This slide carries a placing head's cross axis under the roof of a 325 mm wide module. Depths are behind the head's axis, heights above its raised nozzles. Two guide blocks, 48 x 110, hold it at height 293, 95 each side, depth 145; the motor, 60 wide, sits between them. In front come two rails, 308 long, at heights 153 and 253, seated at depth 74, between them a magnet track 52 high, depth 81 to 89. The carriage, its top at 275, travels 120 each way; its arm, 107 to 127 high, has buffers 16 long, 7 from its middle, depth 86. Two M16 absorbers, stroke 12, face fore and aft at height 311, 55 right. Eleven lines drop through at depth 176, 35.5 right, into a chain ending at depth 188, height 112. Indoors, 20 kg move at 1.5 m/s and 2 g. 600 a year.

The motor has to give 20 kg 2 g, so I keep the slide light: a sand casting in A356 aluminium with milled seats. Its 15 mm plate hangs on the guide blocks and passes 3 above the carriage. It is drilled and counterbored for all four of each block's M6 screws, on a 35 mm square: two would give half the clamping force, on one diagonal. Under it a beam about 30 deep takes the rails, braced from behind by two ribs. The track sits 15 deeper than the rails, in a recess. The buffers reach 120 + 7 + 16 = 143 from the middle, and a horn at 144 under each end of the beam stops them. A runaway brings 0.5 x 20 x 1.5² = 22.5 J, and the motor, still pushing with 20 kg x 2 g = 390 N, adds 390 x 0.012 = 4.7 J: 27 J, over 12 mm a mean of 2,270 N, into one absorber. That pushes 18 above the plate on a lug of 26 x 23.5: 2,270 x 18 / 2,390 mm³ = 17 N/mm². The slot for the lines is open at the rear, so they can be laid in. A post holds the chain's end link on its back. Its draft takes 3 off that back on the way down, so I cast it to depth 191 at the root, which brings it to 188 at the chain's height: from 188 at the root it would end at 185, 3 short. Two M4 holes, 10 deep, are tapped there at heights 112 and 122. I ask the chain's designer to drill its end link to match: two holes of 4.5, 10 apart, the lower one on the chain's middle, for M4 x 10 button screws, and to notch its upper cheek for the upper screw's head: that is 7.6 wide and reaches 10 + 3.8 = 13.8 from the middle, where the cheek begins at 13.

The part in FreeCAD (millimetres):

```python
"""Narrow Y slide."""

import math
import FreeCAD as App
import Part
from FreeCAD import Vector

UP = Vector(0, 0, 1)
FRONT = Vector(0, -1, 0)
BACK = Vector(0, 1, 0)
SIDES = (-1, 1)

NARROW = 325
MODULE_GAP = 5
CLEARANCE = {6: 6.6}
HEADS = {6: 10}
DRAFT = 1
ALU_STOCK = 3
X_REACH = 120
Y_BLOCK_BOLTS = [(x, y) for x in (-17.5, 17.5) for y in (-17.5, 17.5)]  # ISO 12090-1, size 25
X_GUIDE_HEIGHT, X_RAIL_PITCH = 16, 40  # ISO 12090-2, size 15
Y_RAIL_X = 95
Y_BLOCK_Y = 145
SLIDE_Y, SLIDE_Z = (20, 200), (278, 293)
FORCER_Y = (30, 190)
BUFFER_X, BUFFER_Z, BUFFER_SEATS, BUFFER_THREAD = 55, 311, [(SLIDE_Y[0] + 3, FRONT), (SLIDE_Y[1] - 3, BACK)], (16, 1.5)
BUFFER_LUG = 26
X_BUFFER = 16
X_BUFFER_AT = (86, 117)
X_BUFFER_GAP = 1
TOW_HALF = 7
TOW_Z = (107, 127)
CHAIN_W = 30
CHAIN_POST_Y = (168, 191)  # at its root; the draft brings its back to CHAIN_END_Y at the chain's height
CHAIN_END_Y, CHAIN_SCREW_Z = 188, (112, 122)  # the X chain's end link is screwed to the post's back
DROP_X = 35.5
DROP_Y = 176
DROP_W = 12
CARRIAGE_Y = (46, 58)
HEAD_HALF = 34
X_SEAT_Y, X_RAIL_Z, X_MOTOR_Z = CARRIAGE_Y[1] + X_GUIDE_HEIGHT, (153, 253), 203
X_TRACK_Y = (81, 89)
X_TRACK_HALF = 26
X_TRACK_ROW = 20
X_TRACK_PITCH = 60
X_BEAM_Z, X_BEAM_BACK = (130, 271), 103


def skin_half(size):
    return (size - MODULE_GAP) / 2


def both(half, middle=0):
    return middle - half, middle + half


def outline(corners, z, inset=0):
    """A closed wire at height z through (x, y, corner radius), moved inwards by inset."""
    points = [Vector(x, y, z) for x, y, radius in corners]
    arcs = []
    for i, point in enumerate(points):
        radius = corners[i][2]
        before = (points[i - 1] - point).normalize()
        after = (points[(i + 1) % len(points)] - point).normalize()
        middle = (before + after).normalize()
        sine, cosine = middle.cross(after).Length, middle.dot(after)
        centre = point + middle * (radius / sine)
        reach = radius * cosine / sine
        scale = (radius - inset) / radius
        start = centre + (point + before * reach - centre) * scale
        end = centre + (point + after * reach - centre) * scale
        arcs.append((start, centre - middle * (radius - inset), end))
    edges = []
    for i, arc in enumerate(arcs):
        edges.append(Part.Arc(*arc).toShape())
        edges.append(Part.LineSegment(arc[2], arcs[(i + 1) % len(arcs)][0]).toShape())
    return Part.Wire(edges)


def rect(xs, ys, radius):
    return [(xs[0], ys[0], radius), (xs[1], ys[0], radius), (xs[1], ys[1], radius), (xs[0], ys[1], radius)]


def prism(span, corners):
    """Extrudes an outline over a span of Z."""
    return Part.Face(outline(corners, span[0])).extrude(Vector(0, 0, span[1] - span[0]))


def drafted(start, end, corners):
    """As prism, but narrowing from start to end by the draft."""
    inset = abs(end - start) * math.tan(math.radians(DRAFT))
    return Part.makeLoft([outline(corners, start), outline(corners, end, inset)], True, True)


def block(xs, ys, zs):
    corner = Vector(min(xs), min(ys), min(zs))
    return Part.makeBox(*(abs(b - a) for a, b in (xs, ys, zs)), corner)


def x_length():
    return 2 * (X_REACH + HEAD_HALF)


def row(count, pitch):
    return [(k - (count - 1) / 2) * pitch for k in range(count)]


def buffer_lugs(grow=0):
    half = BUFFER_LUG / 2
    return [rect(both(half + grow, BUFFER_X), both(half + grow, y - (half - 2.5) * way.y), 3 + grow) for y, way in BUFFER_SEATS]


def y_slide_casting(size):
    """Parted under its plate, with stock on the top, the back and the beam's face. A post carries the X chain, and a horn under each end of the beam stops the carriage."""
    half, plate, (front, back), (under, top) = skin_half(size), Y_RAIL_X + 30, SLIDE_Y, SLIDE_Z
    face, low, horn = X_SEAT_Y - ALU_STOCK - 2.5, X_BEAM_Z[0], X_REACH + TOW_HALF + X_BUFFER + X_BUFFER_GAP
    wing = [(plate - 40, front, 10), (half, face - 4, 5), (half, X_BEAM_BACK + 8, 10), (plate, back + ALU_STOCK, 10)]

    ribs = [drafted(under, low, rect(both(5.5, side * Y_RAIL_X / 2), (X_BEAM_BACK - 10, back - 5), 4)) for side in SIDES]
    slope = Part.makePolygon([
        Vector(-half, X_BEAM_BACK + 8, low),
        Vector(-half, back, low),
        Vector(-half, back, under - 10),
        Vector(-half, X_BEAM_BACK + 8, low),
    ])
    wedge = Part.Face(slope).extrude(Vector(2 * half, 0, 0))
    ribs = [rib.cut(wedge) for rib in ribs]
    beam = drafted(under, low, rect(both(half - 3.5), (face, X_BEAM_BACK + 1), 4))
    casting = beam.multiFuse(ribs).removeSplitter()
    top_plate = drafted(under, top + ALU_STOCK, wing + [(-x, y, r) for x, y, r in wing[::-1]])
    casting = casting.fuse(top_plate).removeSplitter()

    underside = [f for f in casting.Faces if f.BoundBox.ZLength < 0.01 and abs(f.CenterOfMass.z - under) < 0.01][0]
    root = min(underside.Wires, key=lambda wire: wire.BoundBox.XLength)
    casting = casting.makeFillet(3, root.Edges)

    post = drafted(under, TOW_Z[0], rect(both(10, DROP_X - 20), CHAIN_POST_Y, 4))
    horns = [drafted(low, TOW_Z[0], rect(sorted((side * horn, side * (half - 6.5))), both(11, X_BUFFER_AT[0]), 2)) for side in SIDES]
    lugs = [drafted(top + ALU_STOCK, BUFFER_Z + BUFFER_LUG / 2, lug) for lug in buffer_lugs()]
    return casting.multiFuse([post] + horns + lugs).removeSplitter()


def drop_slot():
    return rect(both(DROP_W / 2, DROP_X), (DROP_Y - CHAIN_W / 2 - 3, SLIDE_Y[1] + 20), 5)


def slide_bolts():
    """The places of the M6 screws up through the plate."""
    places = [(side * Y_RAIL_X + x, Y_BLOCK_Y + y) for side in SIDES for x, y in Y_BLOCK_BOLTS]
    return places + [(18, FORCER_Y[0] + 10), (-18, FORCER_Y[1] - 10)]


size = NARROW

part = y_slide_casting(size)

stock = block(both(size), (0, 250), (SLIDE_Z[1], SLIDE_Z[1] + ALU_STOCK))
for lug in buffer_lugs(1):
    stock = stock.cut(prism((SLIDE_Z[1], SLIDE_Z[1] + ALU_STOCK), lug))
part = part.cut(stock)
part = part.cut(block(both(size), (0, X_SEAT_Y), X_BEAM_Z))
part = part.cut(block(both(size), (SLIDE_Y[1], 250), (X_BEAM_Z[1], SLIDE_Z[1])))
part = part.cut(block(both(size), (X_SEAT_Y, X_TRACK_Y[1]), both(X_TRACK_HALF + 2, X_MOTOR_Z)))
for y, way in BUFFER_SEATS:
    part = part.cut(block(both(20, BUFFER_X), (y, y + 10 * way.y), (SLIDE_Z[1], BUFFER_Z + BUFFER_LUG)))
    part = part.cut(Part.makeCylinder(BUFFER_THREAD[0] / 2, BUFFER_LUG, Vector(BUFFER_X, y, BUFFER_Z), way * -1))
part = part.cut(prism((SLIDE_Z[0] - 4, SLIDE_Z[1] + ALU_STOCK), drop_slot()))

# Clearance holes, with counterbores
grip, sink = 8, 7
for x, y in slide_bolts():
    seat = SLIDE_Z[1] - grip
    part = part.cut(Part.makeCylinder(CLEARANCE[6] / 2, grip, Vector(x, y, seat), UP))
    part = part.cut(Part.makeCylinder((HEADS[6] + 1) / 2, sink, Vector(x, y, seat - sink), UP))

# M3 x 12 for the X rails
depth = 12 - 5.5 + 3 / 2
taps = [Part.makeCylinder(3 / 2, depth, Vector(x, X_SEAT_Y, z), BACK)
        for x in row(math.ceil(x_length() / X_RAIL_PITCH), X_RAIL_PITCH) for z in X_RAIL_Z]

# M4 x 12: a row along each edge holds the track against the pull of the coil's iron
depth = 12 - 3.5 + 4 / 2
taps += [Part.makeCylinder(4 / 2, depth, Vector(x, X_TRACK_Y[1], z), BACK)
         for x in row(round(x_length() / X_TRACK_PITCH), X_TRACK_PITCH) for z in both(X_TRACK_ROW, X_MOTOR_Z)]
# M4, 10 deep, for the X chain's end link; they start behind the post's sloping back
depth = CHAIN_POST_Y[1] - CHAIN_END_Y + 10
taps += [Part.makeCylinder(4 / 2, depth, Vector(DROP_X - 20, CHAIN_POST_Y[1], z), FRONT) for z in CHAIN_SCREW_Z]
part = part.cut(taps)

result = part.removeSplitter()
Part.show(result)
```
